Propeller shaft for an oil-filled thruster with a direct-drive motor: 8.3 N·m at 1,500 rpm, 12 N·m peak, and 500 N of thrust either way.

Positions are in mm from the rear end of the motor housing, forward positive:

- two 6204 thrust bearings, bore 20, from 8 to 36
- floating 6004 bearing, bore 20, from 246 to 258
- rotor, bore 25, from 52 to 148
- face seal for a 20 mm shaft, from −34 to 4, backed by a 3 mm washer
- wet plain bush, bore 20, from −120 to −100
- propeller hub, bore 16.2, from −172 to −124, driven by a 5 mm cross pin at −133 and held by an M6 screw from behind

Everything behind the seal runs in sea water, the rest in oil. Forty a year.

Part of the shaft is always in the sea, so it is 316 stainless steel. It is turned between chuck and centre, 430 mm long, and ground where bearings, seal, bush and rotor sit.

The diameters step up from the tail, so that seal and thrust bearings slide on from behind. A 16 mm stub carries the propeller, 20 mm carries bush, seal and bearings, and 25 mm carries the rotor with 0.03 mm of shrink. The step at 36 mm takes astern thrust. A circlip in a groove just behind the bearings takes ahead thrust and also backs the seal's washer. At the front the shaft drops to 20 mm again for the floating bearing.

The land in the wet bush is 0.25 mm under size, because the bush only steadies the shaft.

The seal's rubber has to slide over two steps, at −124 and −96 mm, and a square edge at either could cut it. So the edge at −124 has a lead-in 2 mm long and 0.5 mm deep, and the 0.12 mm step at −96 a taper 1 mm long, both polished smooth. Both lie clear of the bush, and the shoulder behind the first stays flat out to 18.75 mm for the propeller.

The weakest section is the stub at its 5 mm cross hole. At 12 N·m the nominal shear there is about 20 MPa. The M6 hole ends 15 mm short of the pin.

The part in build123d (millimetres):

```python
"""Shaft."""

import math
from build123d import *

PITCH = {2: 0.4, 3: 0.5, 4: 0.7, 5: 0.8, 6: 1, 8: 1.25, 10: 1.5, 12: 1.75, 16: 2}
X = Vector(1, 0, 0)
Z = Vector(0, 0, 1)


def hole(at, along, d, depth, **more):
    """A drilled hole. more: countersink (diameter), ream (diameter), angle (180 for a flat bottom)."""
    return dict(at=tuple(at), along=tuple(along), d=d, depth=depth, **more)


def tapped(at, along, m, thread, pitch=None):
    """A tapped hole, drilled three pitches deeper than its thread."""
    lead = pitch or PITCH[m]
    return hole(at, along, round(m - lead + 0.01, 1), thread + 3 * lead, tap=m, tap_depth=thread, **({"pitch": pitch} if pitch else {}))


SPIGOT_L = 36
STATOR_Z = (50, 150)
ROTOR_SEAT = 25
BEARING_W = 14
FRONT_BEARING_Z = 246
FRONT_BEARING_W = 12
THRUST_Z = SPIGOT_L - 2 * BEARING_W
CIRCLIP_T = 1.2
TAIL_END = -120
BUSH_L = 20
BUSH_PLAY = 0.25
SHAFT_END, SHAFT_SHOULDER, SHAFT_D, STUB_D, PIN_Z = -170, -124, 20, 16, -133


def place(origin, z=Z, x=None):
    return Location(Plane(origin, x_dir=x, z_dir=z))


def chain(points):
    """Edges through (u, v) points; (u, v, radius) is reached by an arc, counter-clockwise if the radius is positive."""
    edges = []
    for a, b in zip(points, points[1:]):
        start, end = Vector(a[0], a[1]), Vector(b[0], b[1])
        chord = end - start
        if len(b) == 3:
            rise = math.copysign(abs(b[2]) - math.sqrt(max(b[2] ** 2 - chord.length ** 2 / 4, 0)), b[2])
            edges.append(Edge.make_three_point_arc(start, (start + end) / 2 + chord.cross(Z).normalized() * rise, end))
        elif chord.length > 1e-6:
            edges.append(Edge.make_line(start, end))
    return edges


def half_section(outside, inside=()):
    """The face that is revolved: both lists run from the low end to the high end, in (radius, z)."""
    inside = list(inside) or [(0, outside[0][1]), (0, outside[-1][1])]
    ends = chain([inside[0][:2], outside[0][:2]]) + chain([outside[-1][:2], inside[-1][:2]])
    return Plane.XZ * Face(Wire(chain(outside) + chain(inside) + ends))


def drill(holes):
    """Cuts holes out of the part that is being built; threads are plain, at their major diameter."""
    cutters = []
    for h in holes:
        r, mouth = h.get("ream", h["d"]) / 2, h.get("countersink", 0) / 2
        side = [(mouth, -1), (mouth, 0), (r, mouth - r)] if mouth else [(h["tap"] / 2, -1), (h["tap"] / 2, h["tap_depth"]), (r, h["tap_depth"])] if "tap" in h else [(r, -1)]
        cutters.append(place(h["at"], h["along"]) * Solid.revolve(half_section([*side, (r, h["depth"])]), 360, Axis.Z))
    for cutter in cutters:
        add(cutter, mode=Mode.SUBTRACT)


K6 = 0.012
H6 = 0.006
RUNNING = 0.06
SHRINK = 0.03
SHAFT_LANDS = [(STUB_D - RUNNING, SHAFT_END, SHAFT_SHOULDER), (SHAFT_D - BUSH_PLAY, SHAFT_SHOULDER, TAIL_END + BUSH_L + 4), (SHAFT_D - H6, TAIL_END + BUSH_L + 4, THRUST_Z - 3),
               (SHAFT_D + K6, THRUST_Z - 3, SPIGOT_L), (ROTOR_SEAT + SHRINK, SPIGOT_L, STATOR_Z[1]),
               (ROTOR_SEAT - 0.1, STATOR_Z[1], FRONT_BEARING_Z), (SHAFT_D + K6, FRONT_BEARING_Z, FRONT_BEARING_Z + FRONT_BEARING_W + 2)]  # diameter, from, to
CIRCLIP_GROOVE = (THRUST_Z - CIRCLIP_T - 0.1, THRUST_Z, 9.5)  # DIN 471 for 20 mm
SEAL_LEAD_IN, SEAL_LEAD_IN_DEPTH, SEAL_TAPER = 2, 0.5, 1  # at the two ends of the bush's land, polished smooth: the seal's rubber slides over both
SHAFT_HOLES = [tapped((0, 0, SHAFT_END), Z, 6, 16), hole((STUB_D / 2, 0, PIN_Z), -X, 4.8, STUB_D + 4, ream=4.98)]


def shaft_line():
    line = [(d / 2, z) for d, z0, z1 in SHAFT_LANDS for z in (z0, z1)]
    (r0, z0), (r1, z1) = line[0], line[-1]
    (land, edge), (_, step) = line[2:4]
    line[2:4] = [(land - SEAL_LEAD_IN_DEPTH, edge), (land, edge + SEAL_LEAD_IN), (land, step - SEAL_TAPER)]
    return [(r0 - 1, z0), (r0, z0 + 1), *line[1:-1], (r1, z1 - 1), (r1 - 1, z1)]


outside = shaft_line()
inside = ()
holes = SHAFT_HOLES
grooves = [CIRCLIP_GROOVE]

with BuildPart() as part:
    revolve(half_section(outside, inside), Axis.Z)
    for z0, z1, root in grooves:
        revolve(half_section([(root + 30, z0), (root + 30, z1)], [(root, z0), (root, z1)]), Axis.Z, mode=Mode.SUBTRACT)
    drill(holes)

result = part.part
```
